At each end of a cloth cutter's bed, a roller turns a wire mesh belt round. This part is the roller's body, between bearings 2,000 mm apart. A rubber sleeve, 1,836 mm long and 88.4 mm in free bore, must grip it by a stretch of 0.5 to 1 mm. At both ends sit plugs, turned to suit its bore, with flanges 4 mm thick that finish flush with the sleeve. They are welded on. Each carries a journal, whose inner end is held by a disc in the same bore, 164 mm in from the tube's end.

Belt tension, weight and the drive's stall pull come to 1,270 N, taken as spread along the roller. It turns at up to 28 rpm in a dry, linty room. With two per machine, 120 a year are needed.

Bending matters more than strength here, because a bowed roller lets the mesh sag at mid-width. A tube puts its steel where it helps. The sleeve asks for 88.9 to 89.4 mm outside; 89 mm stretches the rubber by 0.6 mm. Common 88.9 mm tube can't be used as it comes: its usual tolerance of 1% is 0.9 mm either way, so a sleeve could lie loose.

With a 3.5 mm wall the second moment of area is 860,000 mm⁴. The full load then bends it by 5 × 1,270 × 1,828³ / (384 × 210,000 × 860,000) = 0.56 mm. The bearings lie 86 mm beyond the tube's ends, which adds 0.13 mm. The stress is 18 MPa, so S235 is ample.

The length is the sleeve's less both plug flanges: 1,836 − 8 = 1,828 mm. Seamless drawn tube of 90 × 4 mm is ground to 89 mm outside, +0.3/0, which leaves the 3.5 mm wall and stretches the rubber by 0.6 to 0.9 mm. It is sawn to length and left without holes or machined seats in its bore. The rubber covers its surface, so it needs no coat.

CAD program (CadQuery, mm):

```python
"""Roller core."""

import cadquery as cq

ROLLER_X = 918
CORE_D = 89
CORE_WALL = 3.5
PLUG_FLANGE = 4

result = (
    cq.Workplane("XY")
    .circle(CORE_D / 2)
    .circle(CORE_D / 2 - CORE_WALL)
    .extrude(ROLLER_X - PLUG_FLANGE, both=True)
)
```
